This part carries a guide rail and a gear rack along the outside of a welded bed beam. The beam is 4,570 mm long and 200 mm high, with 5 mm steel walls. Datums are its outer face, its mid-length and the rail's seat.

- Rail: 23 mm wide, centred 30 mm out from the beam, 76 M6 screws at 60 mm.
- Rack: its mounting face is upright, 53 mm out, with 19 M6 screws at 240 mm, 10 mm below the rail's seat.
- End stops: one M12 screw 20 mm from each end, 15 mm below the seat, entering from outside.

A layer of cast resin 3 mm thick will lie between this part and both rail and rack, and gives them their straightness. A guide block presses or lifts with up to 10 kN; the rack pushes 2.6 kN lengthwise. 120 a year.

Because the resin makes the final seat, this part needs strength and threads but no machined faces. Bright flat bar of 50 x 25 mm, sawn to 4,570 mm, does that. S235 can be welded to the beam.

The end stops decide the 25 mm. Their M12 threads enter the outer edge 12 mm below the top, which leaves 6 mm of steel above and 7 below. They are 24 mm deep. Bending is mild: 10 kN at 30 mm from the beam, spread over about 118 mm of length, gives 24 MPa.

Rail and rack threads are both 15 mm deep, and their holes, drilled to 18 mm, would meet inside the bar. I centre both rows on mid-length, one with an even count and one with an odd, so their holes always lie at least 30 mm apart.

Welding pulls a bar this long, so all holes are drilled and tapped after welding and stress relief.

The model, in FreeCAD:

```python
"""Rail ledge. Its top is at z = 0, 3 below the rail's seat; the face that is welded to the beam is at y = 0, and mid-length at x = 0."""

import math
import FreeCAD as App
import Part
from FreeCAD import Vector

BED_L = 4570
BED_W = 2140
MID = BED_L / 2
SIDE = BED_W / 2
BEDDING = 3
LEDGE_W, LEDGE_T, SEAT_Z = 50, 25, 720
LEDGE_Z = SEAT_Z - BEDDING
Y_RAIL_L, Y_RAIL_Y = 4550, SIDE + 30
Y_POST_X = 20
Y_POST_Z = 705
Y_POST_THREAD = 24  # depth of the end stops' M12 threads in the ledge
RAIL_PITCH = 60
RACK_BOLT = 10
Y_RACK_L = 4360
RACK_PITCH = 240
PITCH = {3: 0.5, 4: 0.7, 5: 0.8, 6: 1, 8: 1.25, 10: 1.5, 12: 1.75}
UP = Vector(0, 0, 1)
NEAR = Vector(0, -1, 0)


def spot(point, out=UP):
    """A place whose z points out of the work."""
    return App.Placement(Vector(*point), App.Rotation(Vector(0, 0, 1), out))


def spots(points, out=UP):
    return [spot(p, out) for p in points]


def row(count, pitch):
    return [(k - (count - 1) / 2) * pitch for k in range(count)]


def blind_thread(places, d, depth):
    """Tapped to depth, drilled three pitches further."""
    core, end = (d - PITCH[d]) / 2, depth + 3 * PITCH[d]
    down = Vector(0, 0, -1)
    thread = Part.makeCylinder(d / 2, depth, Vector(0, 0, 0), down)
    drill = Part.makeCylinder(core, end - depth, Vector(0, 0, -depth), down)
    tip = Part.makeCone(core, 0, core * math.tan(math.radians(31)), Vector(0, 0, -end), down)
    hole = thread.multiFuse([drill, tip]).removeSplitter()
    return [hole.transformed(p.toMatrix()) for p in places]


def both(half):
    return -half, half


def rail_holes(length):
    return row(int((length - 16) // RAIL_PITCH) + 1, RAIL_PITCH)


def rack_holes(length):
    return row(math.ceil(length / RACK_PITCH), RACK_PITCH)


part = Part.makeBox(BED_L, LEDGE_W, LEDGE_T, Vector(-MID, -LEDGE_W, -LEDGE_T))
holes = blind_thread(spots([(x, SIDE - Y_RAIL_Y, 0) for x in rail_holes(Y_RAIL_L)]), 6, 15)
holes += blind_thread(spots([(x, -LEDGE_W, BEDDING - RACK_BOLT) for x in rack_holes(Y_RACK_L)], NEAR), 6, 15)
holes += blind_thread(spots([(x, -LEDGE_W, Y_POST_Z - LEDGE_Z) for x in both(MID - Y_POST_X)], NEAR), 12, Y_POST_THREAD)

result = part.cut(holes)
Part.show(result)
```
